- Half of a folding robot's rigid middle; it sits on one leg's hinge and carries the arm. Ten a year.
- Datum: the robot's long axis; x from the link's middle. Hinge axis vertical at x 175.
- Hinge stub: top z 13.5, recess 55.3 mm across down to z 11.5, four M3 threads at 24 mm radius, 50° off the x axis, wire duct toward x 0, whose wall, 27 mm across, stands in the recess up to z 13.5. A ring of 73.2 mm bore on the leg surrounds the joint, up to z 16.7.
- Other half: meets at x 0; two sockets 32.3 mm deep, y 20.5 to 34.3 each side, ceiling z 34, M4 threads 9 and 23 mm in.
- Arm servo: enters from above, pivot z 47, 49.2 mm over horn and idler. Horn toward +y, eight M2.5 on 22 mm; idler toward -y, one M3 on the pivot, its screw in a 6 mm sleeve.
- Stowed arm: lies toward x 0, 34 mm wide, z 46.5 to 68; round the arm servo, x 122.5 to 191, up to 48 mm wide and down to z 21.2. Its yaw servo, 35.6 mm wide, hangs down to z 17.4 between x -19.5 and 16, on a foot 38 mm wide at x 16 to 20; a cable guide beside it reaches y 23.8.
- Belly cover, switch box, converter board and cable clip screw on.
- Leg's ball, 55 mm radius, turns below.
- Bending: 32 N m at x 0, 18 N m at the hinge.
- Stay within 73.5 mm of the axis.

Bays, ducts and cheeks inside one thin body would trap supports or need a many-part mould, so I sinter it in PA12. The shell is 2.5 mm thick, and the loose powder leaves by the open belly.

The 32 N m at the middle goes through two tongues, 12.5 mm wide and 32 mm long. They reach down almost to the belly cover, which makes them 27 mm deep at the seam, where bending is greatest. Screw heads sink into them from below.

Over the hinge the sides swell to a dome 97 mm wide, which covers the joint. A 55 mm register centres the link on the stub; coarse screw holes leave that job to it alone. The boss round it is 71.6 mm across, 0.8 mm clear of the leg's ring.

Horn and idler drop into two open cradles, so the arm lies in place before its screws go in. The bay has 0.6 mm of side play and a flared mouth.

The model, in FreeCAD:

```python
"""Right link. The white half, with the arm's pivot. The turret is the hinge stub, the knuckle the leg's ball end."""

import math
import FreeCAD as App
import Part
from FreeCAD import Vector

HINGE_X = 175
BODY_R = 51  # carries cuts past the link's sides
PLAY = 0.3  # between printed faces that slide or plug together
LEAD = 0.5  # lead-in chamfers
CLEAR = {2: 2.2, 2.5: 2.9, 3: 3.4, 4: 4.5}
TAPPING_PILOT = 2.3
INSERT_D, INSERT_L = {3: 4, 4: 5}, {3: 5, 4: 6}  # an insert is drawn at the size of its hole; its knurl stands proud of that and melts in
XM540_DEPTH, XM540_HORN_D, XM540_PROUD, XM540_PCD = 44, 26, 2.6, 22
HINGE_MODULE, HINGE_PINION, HINGE_RING = 1.5, 18, 35  # under 2 : 1, so that the servo turns less than once from stop to stop
HINGE_OFFSET = HINGE_MODULE * (HINGE_RING - HINGE_PINION) / 2
SEAM_Z, LINK_Z = 13.5, 17.5
BALL_R = 55
TURRET_SEAT_Z = 11.5
TURRET_SCREW_R = 24
REGISTER_R = 27.5
TURRET_CLEAR, TURRET_HEAD_ROOM, TURRET_HEAD_Z = 3.6, 6.6, 14.2  # coarse holes under flat-seated heads, so that the register alone centres a turret
DUCT_INNER = -15
DUCT_R = 27.8
DUCT_L = 24
DUCT_WALL, DUCT_CORNER, DUCT_GAP = 1.5, 1, 0.6  # the wall stays this gap clear of the pinion at either stop
OVERRUN = 2
LINK_SKIN = [(-46, 38.5, 39), (-30, 38.5, 41), (-15, 38.5, 44), (0, 38.5, 47), (14, 38.5, 48.5), (26, 38.5, 48), (36, 38.5, 46.5),
             (44, 38.5, 44), (51, 38.5, 41), (57, 38.2, 37), (62, 36.3, 32), (65.5, 33, 26.5), (67.4, 29, 21), (68, 24, 15)]
LINK_TOP, LINK_SHOULDER, SWELL_X = 68, 44, 80
BELLY = [(0, 3.5), (76.5, 40), (108, -12)]  # half of the M, outside the cover
COVER_T = 3
HAUNCH_GAP = 1.5
COVER_SCREW_Y = 33
CHANNEL_W, CHANNEL_Z, BAY_X = 37, 46, 36
BAY_W = XM540_DEPTH + 2 * XM540_PROUD
WELL_W, LINK_WALL = 41, 2.5
ROOT_BAY_X0, ROOT_BAY_X1, ROOT_BAY_Z = 121.5, 203, 20
BOSS_Z, BOSS_POCKET_R, BOSS_POCKET_W = 16, 30, 45  # the floor over a turret; in the other half the stowed lidar lies 2 above it
BOSS_R = 35.8
WIRE_SLOT_X, WIRE_SLOT_L, WIRE_SLOT_H = 155, 26, 5  # at the foot of each dome, behind the knuckle
HAUNCH_X = 107
FORK_PLAY, FORK_LEAD_Z, CRADLE_W, CRADLE_T = 0.6, 63, 14, 2
SLEEVE_D = 6
SEAM_X, SEAM_W = 151, 0.8  # across the outer rail
LAP_L, LAP_Y0, LAP_Y1, LAP_Z0, LAP_Z1, LAP_SCREW_X = 32, 21.5, 34, 24, 34, (-9, -23)
LAP_HEAD_ROOM = 8  # the tongues reach down to the belly cover, and the screws' heads lie sunk in them
PIVOT_Z, PIVOT_SEAT_Y, HORN_SEAT_Y = 47, 34, 28.3
CLIP_X, CLIP_Z, CLIP_Y = 118, 37, -43
CLIP_W = 13
CLIP_H = 26
CLIP_PITCH = 19
CLIP_CORNER = 4
BOX_X0 = 89
BOX_X1 = 117
BOX_Y0 = -44
BOX_Y1 = -22
BOX_Z0 = 50
BOX_SCREW_AT = (95, -27)
CONVERTER_HOLE_X = 30.5
CONVERTER_Y = -41.5
CONVERTER_Z = 41


def polar(r, angle):
    return r * math.cos(math.radians(angle)), r * math.sin(math.radians(angle))


def pos(x, y):
    return App.Placement(Vector(x, y, 0), App.Rotation())


def facing(at, way, across=None):
    """A place at that point with its z along way."""
    z_dir = Vector(*way).normalize()
    if across is None:
        return App.Placement(Vector(*at), App.Rotation(Vector(0, 0, 1), z_dir))
    x_dir = Vector(*across)
    return App.Placement(Vector(*at), App.Rotation(x_dir, z_dir.cross(x_dir), z_dir, "ZXY"))


def block(x0, x1, y0, y1, z0, z1):
    """The box between these faces."""
    (x0, x1), (y0, y1), (z0, z1) = sorted((x0, x1)), sorted((y0, y1)), sorted((z0, z1))
    return Part.makeBox(x1 - x0, y1 - y0, z1 - z0, Vector(x0, y0, z0))


def rod(place, d, z0, z1):
    """A round bar along the z of a place."""
    base = place.multVec(Vector(0, 0, min(z0, z1)))
    return Part.makeCylinder(d / 2, abs(z1 - z0), base, place.Rotation.multVec(Vector(0, 0, 1)))


def outline(points):
    """The face inside these corners."""
    corners = [Vector(*p) for p in points]
    return Part.Face(Part.makePolygon(corners + corners[:1]))


def upright_edges(shape):
    return [e for e in shape.Edges if e.BoundBox.ZLength > 1]


def horn_holes(pcd, count):
    return [pos(*polar(pcd / 2, 45 + 360 * k / count)) for k in range(count)]


TURRET_HOLES = [pos(*polar(TURRET_SCREW_R, turn)) for turn in (50, 130, 230, 310)]  # close to the walls of the link's bays


def duct(wall, z0, z1):
    """The harness's way through a turret, where the pinion never comes, with that much round it."""
    pinion_r = HINGE_MODULE * (HINGE_PINION + 2) / 2
    inner_x, half_l = DUCT_INNER + wall, DUCT_L / 2 + wall
    way = rod(pos(0, 0), 2 * (DUCT_R + wall), z0, z1).common(block(inner_x - DUCT_R, inner_x, -half_l, half_l, z0, z1))
    way = way.cut([rod(pos(*polar(HINGE_OFFSET, side * (90 + OVERRUN))), 2 * (pinion_r + DUCT_GAP + DUCT_WALL - wall), z0, z1)
                   for side in (-1, 1)])
    return way.makeFillet(DUCT_CORNER + wall, upright_edges(way))


def belly_line(inset):
    """Half of the M, moved inset into the link."""
    (x0, z0), (x1, z1), (x2, z2) = BELLY
    rise, fall = (z1 - z0) / (x1 - x0), (z2 - z1) / (x2 - x1)
    up, down = z0 + inset * math.hypot(1, rise), z1 - fall * x1 + inset * math.hypot(1, fall)
    peak = (down - up) / (rise - fall)
    return [(0, up), (peak, up + rise * peak), ((z2 - down) / fall, z2)]


def cover_screws():
    """Flush in the two slopes of a belly cover, heads outward."""
    places = []
    for (x0, z0), (x1, z1), share in ((*BELLY[:2], 0.6), (*BELLY[1:], 0.45)):
        places += [facing((x0 + share * (x1 - x0), y, z0 + share * (z1 - z0)), (z1 - z0, 0, x0 - x1), (0, 1, 0)) for y in (-COVER_SCREW_Y, COVER_SCREW_Y)]
    return places


def link_skin(inset):
    """The outside of the link's +x half, moved in by inset: straight sides that swell into a dome over the hinge, scooped for the knuckle."""
    levels = []
    for z, w, r in LINK_SKIN:
        crown = max(z - LINK_SHOULDER, 0) / (LINK_TOP - LINK_SHOULDER)
        z, w, r = z - inset * crown, w - inset, r - inset
        straights, swells = [], []
        for s in (-1, 1):
            straights.append(Part.LineSegment(Vector(0, s * w, z), Vector(SWELL_X, s * w, z)).toShape())
            swell = Part.BezierCurve()
            swell.setPoles([Vector(SWELL_X, s * w, z), Vector(SWELL_X + 35, s * w, z), Vector(HINGE_X - 35, s * r, z), Vector(HINGE_X, s * r, z)])
            swells.append(swell.toShape())
        root = Part.LineSegment(Vector(0, -w, z), Vector(0, w, z)).toShape()
        dome = Part.Arc(Vector(HINGE_X, -r, z), Vector(HINGE_X + r, 0, z), Vector(HINGE_X, r, z)).toShape()
        levels.append(Part.Wire([straights[0], swells[0], dome, swells[1], straights[1], root]))
    skin = Part.makeLoft(levels, True, False, False, 8)
    scoop = rod(facing((HINGE_X, 0, 0), (0, 1, 0)), 2 * (BALL_R + HAUNCH_GAP + inset), -BODY_R, BODY_R)
    scoop = scoop.fuse(block(HINGE_X, HINGE_X + 2 * BODY_R, -BODY_R, BODY_R, -2 * BODY_R, 2 * BODY_R))
    scoop = scoop.common(block(HINGE_X - 2 * BODY_R, HINGE_X + 2 * BODY_R, -BODY_R, BODY_R, -2 * BODY_R, LINK_Z + inset))
    return skin.cut(scoop)


def walled(x0, x1, width, floor):
    """A bay of the link with the walls round it."""
    return block(x0 - LINK_WALL, x1 + LINK_WALL, -width / 2 - LINK_WALL, width / 2 + LINK_WALL, floor - LINK_WALL, 2 * LINK_TOP)


CLIP_HOLES = [pos(0, side * CLIP_PITCH / 2) for side in (-1, 1)]


def clip_place(side):
    return facing((side * CLIP_X, CLIP_Y, CLIP_Z), (0, -1, 0), (1, 0, 0))


def link_hollow():
    """The room inside the +x half, open to the belly cover."""
    room = link_skin(LINK_WALL)
    for tool in (walled(0, BAY_X, 2 * BODY_R, -BODY_R), walled(0, HINGE_X, CHANNEL_W, CHANNEL_Z), block(0, HINGE_X, -BODY_R, BODY_R, -BODY_R, -4)):
        room = room.cut(tool)
    room = room.cut([rod(clip_place(1) * place, 8, -12.5, 10) for place in CLIP_HOLES])
    for place in cover_screws():
        room = room.cut(block(-7, 7, -4.5, 4.5, -COVER_T - 11, 0).transformed(place.toMatrix()))
    return room


def link_half():
    """What both halves share, as the +x half: belly, arm channel, well and the boss on the turret."""
    shoe_top, hinge_axis = BELLY[-1][1], pos(HINGE_X, 0)
    way = duct(DUCT_WALL + PLAY / 2, TURRET_SEAT_Z, ROOT_BAY_Z)
    belly = [*belly_line(COVER_T), (HINGE_X, shoe_top), (HINGE_X, -2 * BODY_R), (0, -2 * BODY_R)]
    half = link_skin(0)
    half = half.cut(outline([(x, -BODY_R, z) for x, z in belly]).extrude(Vector(0, 2 * BODY_R, 0)))
    half = half.cut(block(0, HINGE_X, -CHANNEL_W / 2, CHANNEL_W / 2, CHANNEL_Z, 2 * LINK_TOP))
    half = half.cut(block(0, BAY_X, -BAY_W / 2, BAY_W / 2, LAP_Z1 + INSERT_L[4] + 4, 2 * LINK_TOP))
    # Well for the yaw servo, and inserts of the belly cover
    half = half.cut(block(0, BAY_X, -WELL_W / 2, WELL_W / 2, 0, LINK_TOP))
    half = half.cut([rod(place, INSERT_D[3], -COVER_T - 9.5, 0) for place in cover_screws()])
    # Boss and register on the turret; the boss covers the bearing's seal without touching it
    boss = Part.makeCone(REGISTER_R - LEAD, REGISTER_R, LEAD, Vector(HINGE_X, 0, TURRET_SEAT_Z))
    boss = boss.fuse([rod(hinge_axis, 2 * REGISTER_R, TURRET_SEAT_Z + LEAD, SEAM_Z + PLAY), rod(hinge_axis, 2 * BOSS_R, SEAM_Z + PLAY, LINK_Z + 1)])
    half = half.fuse(boss.removeSplitter()).removeSplitter()
    for place in TURRET_HOLES:
        half = half.cut(rod(hinge_axis * place, TURRET_CLEAR, TURRET_SEAT_Z, BOSS_Z))
        half = half.cut(rod(hinge_axis * place, TURRET_HEAD_ROOM, TURRET_HEAD_Z, BOSS_Z + 1))
    # The harness comes up the duct into a pocket, and its outside wires leave by a slot
    slot_top = ROOT_BAY_Z + WIRE_SLOT_H
    pocket = rod(hinge_axis, 2 * BOSS_POCKET_R, BOSS_Z, slot_top).common(block(0, ROOT_BAY_X1, -BOSS_POCKET_W / 2, BOSS_POCKET_W / 2, 0, slot_top))
    half = half.cut(way.translated(Vector(HINGE_X, 0, 0)))
    half = half.cut(pocket)
    half = half.cut(block(WIRE_SLOT_X - WIRE_SLOT_L / 2, WIRE_SLOT_X + WIRE_SLOT_L / 2, -BODY_R, 0, ROOT_BAY_Z, slot_top))
    return half.removeSplitter()


def link_fittings(side):
    """Pads and pilot holes on the inner face, for the converter board and a cable clip."""
    board, clip = facing((side * CONVERTER_HOLE_X, CONVERTER_Y, CONVERTER_Z), (0, -1, 0)), clip_place(side)
    pad = block(-CLIP_W / 2, CLIP_W / 2, -CLIP_H / 2, CLIP_H / 2, -6, 0)
    pad = pad.makeFillet(CLIP_CORNER, upright_edges(pad))
    pads = [rod(board, 6.6, -5, 0), pad.transformed(clip.toMatrix())]
    return pads, [rod(place, TAPPING_PILOT, -9, 0) for place in (board, *[clip * hole for hole in CLIP_HOLES])]


LAP_HOLES = [pos(x, side * (LAP_Y0 + LAP_Y1) / 2) for x in LAP_SCREW_X for side in (-1, 1)]
PIVOT = facing((HINGE_X, 0, PIVOT_Z), (0, 1, 0), (0, 0, -1))
FACE_SCREW = facing((28.5, -LINK_SKIN[0][1], 25), (0, -1, 0))

outer, inner = BAY_W / 2, -BAY_W / 2 - FORK_PLAY
pads, pilots = link_fittings(1)
fork = [(inner, ROOT_BAY_Z), (outer, ROOT_BAY_Z), (outer, FORK_LEAD_Z), (outer + 1.5, LINK_TOP + 1), (inner - 1.5, LINK_TOP + 1), (inner, FORK_LEAD_Z)]
(_, root_z), (peak_x, peak_z), _ = belly_line(COVER_T + PLAY)
tongue = [(0, root_z), (-LAP_L, root_z + (peak_z - root_z) * LAP_L / peak_x), (-LAP_L, LAP_Z1), (0, LAP_Z1)]
seam = block(SEAM_X - SEAM_W / 2, SEAM_X + SEAM_W / 2, 0, BODY_R, CHANNEL_Z, 2 * LINK_TOP).cut(link_skin(SEAM_W))
hollow = link_hollow()
for tool in (walled(ROOT_BAY_X0, ROOT_BAY_X1, -2 * inner, 0), rod(PIVOT, 15, -BODY_R, 0), rod(PIVOT, XM540_PCD + 11, 0, BODY_R),
             block(BOX_X0 - LINK_WALL, BOX_X1 + LINK_WALL, -BODY_R, 0, BOX_Z0 - 9, LINK_TOP)):
    hollow = hollow.cut(tool)

link = link_half().cut(hollow.removeSplitter())
link = link.fuse(pads).removeSplitter()
link = link.cut(outline([(ROOT_BAY_X0, y, z) for y, z in fork]).extrude(Vector(ROOT_BAY_X1 - ROOT_BAY_X0, 0, 0)))
link = link.cut(seam)
# Horn and idler drop into two cradles
for cheek, side in ((outer, 1), (inner, -1)):
    cradle = block(HINGE_X - CRADLE_W / 2, HINGE_X + CRADLE_W / 2, cheek, side * (outer - CRADLE_T), ROOT_BAY_Z + WIRE_SLOT_H, PIVOT_Z - CRADLE_W / 2)
    link = link.fuse(cradle.cut(rod(PIVOT, XM540_HORN_D + PLAY, -BODY_R, BODY_R))).removeSplitter()
# The idler's screw and sleeve in the inner cheek
link = link.cut(rod(PIVOT, SLEEVE_D + PLAY, -PIVOT_SEAT_Y, 0))
link = link.cut(rod(PIVOT, 9, -BODY_R, -PIVOT_SEAT_Y))
# The horn's screws in the outer cheek
for place in horn_holes(XM540_PCD, 8):
    link = link.cut(rod(PIVOT * place, CLEAR[2.5], 0, HORN_SEAT_Y))
    link = link.cut(rod(PIVOT * place, 5.5, HORN_SEAT_Y, BODY_R))
# Tongues of the lap joint, deepest at the seam
for side in (-1, 1):
    lap = outline([(x, side * LAP_Y0, z) for x, z in tongue]).extrude(Vector(0, side * (LAP_Y1 - LAP_Y0), 0))
    link = link.fuse(lap).removeSplitter()
for place in LAP_HOLES:
    link = link.cut(rod(place, CLEAR[4], LAP_Z0, LAP_Z1))
    link = link.cut(rod(place, LAP_HEAD_ROOM, 0, LAP_Z0))
# Seat of the switch box
link = link.cut(block(BOX_X0 - PLAY, BOX_X1 + PLAY, BOX_Y0, BOX_Y1 + PLAY, BOX_Z0, 2 * LINK_TOP))
link = link.cut([rod(pos(*BOX_SCREW_AT), TAPPING_PILOT, BOX_Z0 - 8, BOX_Z0), rod(FACE_SCREW, TAPPING_PILOT, -8, 0), *pilots])
# Way for the arm's cables through the haunch
link = link.cut(block(BELLY[1][0] + 7, ROOT_BAY_X0, -CHANNEL_W / 2, CHANNEL_W / 2, ROOT_BAY_Z + 8, CHANNEL_Z))
link = link.cut(block(HAUNCH_X, ROOT_BAY_X0, -CHANNEL_W / 2, CHANNEL_W / 2, ROOT_BAY_Z, CHANNEL_Z))

result = link.removeSplitter()
Part.show(result)
```
